- Carries a buffer block on a vertical ram, a welded steel tube 120 mm square with corner radii of 10 to 12 mm.
- Datum: the tube's face and its near edge.
- The block's underside stands 39 mm off the face. It has a tongue 10 mm wide and 6 mm high across the travel, and four M8 screws on 16 × 22 mm, centred 10 mm inside the edge.
- Shock: 11 kN along the ram, 56.5 mm off the face and 24 mm outside the edge.
- A rail stop, seated on the same face, begins 30 mm inside the edge; leave it room.
- The block must come off for service; the post need not.
- 200 a year.

The shock bends the post with 11 kN × 56.5 mm = 620 N m and, being 34 mm off the post's middle, twists it with 374 N m. It therefore becomes part of the tube: S235 flat bar, sawn, milled and welded on all round.

- The section is 32 × 40 mm, with the 40 along the ram. Bending at the tube's face is 620,000 / 8,530 = 73 MPa.
- The foot is coped to the tube's corner. A heel 6 mm thick reaches 14 mm down the side face, so two faces seat it and locate it. The cope's 10 mm radius suits the tightest corner.
- The post ends 26 mm inside the edge, 4 mm short of the rail stop. The fillet weld has 5 mm legs, but 3 mm on this side, where a 5 mm bead would lie under the stop's foot.
- A groove 10.1 mm wide and 6.5 mm deep takes the tongue, and with it shear and twist. The four M8, threaded 20 mm deep after welding, clamp the block and keep it from tipping.

CAD program (build123d, mm):

```python
"""Buffer post. Seated on two faces of the tube, and welded all round.

The tube's face lies on z = 0 and its near edge on x = -10; y runs along the ram.
"""

from build123d import *

PITCH = {4: 0.7, 5: 0.8, 6: 1, 8: 1.25, 10: 1.5, 12: 1.75, 16: 2}
TAP_DRILL = {4: 3.3, 5: 4.2, 6: 5, 8: 6.8, 10: 8.5, 12: 10.2, 16: 14}
BLIND = {4: 10, 5: 10, 6: 14, 8: 20}  # depth of a blind thread; its core hole goes at least three pitches further
BLOCK_H = 45
Z_PAD_T = 3.5
RAM_W = 120
Z_SEAT = RAM_W / 2 + Z_PAD_T
GUIDE_T = 16
BOX_IN = Z_SEAT + BLOCK_H
GUIDE_MID = BOX_IN + GUIDE_T / 2
Z_STOP_H = 40
Z_STOP_T = 35
POST_W = 32
POST_X = -50
POST_HEEL, POST_COPE = 14, 10  # the post's foot wraps the tube's corner, and clears its tightest radius
GROOVE_W = 10.1
GROOVE_DEEP = 6.5
POST_L = GUIDE_MID - Z_STOP_T / 2 - RAM_W / 2
POST_SCREWS = [(x, y) for x in (-8, 8) for y in (-11, 11)]
UP, DOWN = (Align.CENTER, Align.CENTER, Align.MIN), (Align.CENTER, Align.CENTER, Align.MAX)


def at(points, z=0, about=(0, 0)):
    return [(about[0] + x, about[1] + y, z) for x, y in points]


def tapped_blind(places, m):
    with Locations(*places):
        Hole(TAP_DRILL[m] / 2, BLIND[m] + 3 * PITCH[m])
        Hole(m / 2, BLIND[m])


with BuildPart() as post:
    with Locations((0, 0, -POST_HEEL)):
        Box(POST_W, Z_STOP_H, POST_HEEL + POST_L, align=UP)
    with BuildSketch(Plane.XZ):
        with Locations((-POST_X, -RAM_W / 2)):
            RectangleRounded(RAM_W, RAM_W, POST_COPE)
    extrude(amount=Z_STOP_H, both=True, mode=Mode.SUBTRACT)
    with Locations((0, 0, POST_L)):
        Box(POST_W, GROOVE_W, GROOVE_DEEP, align=DOWN, mode=Mode.SUBTRACT)
    tapped_blind(at(POST_SCREWS, POST_L), 8)

result = post.part
```
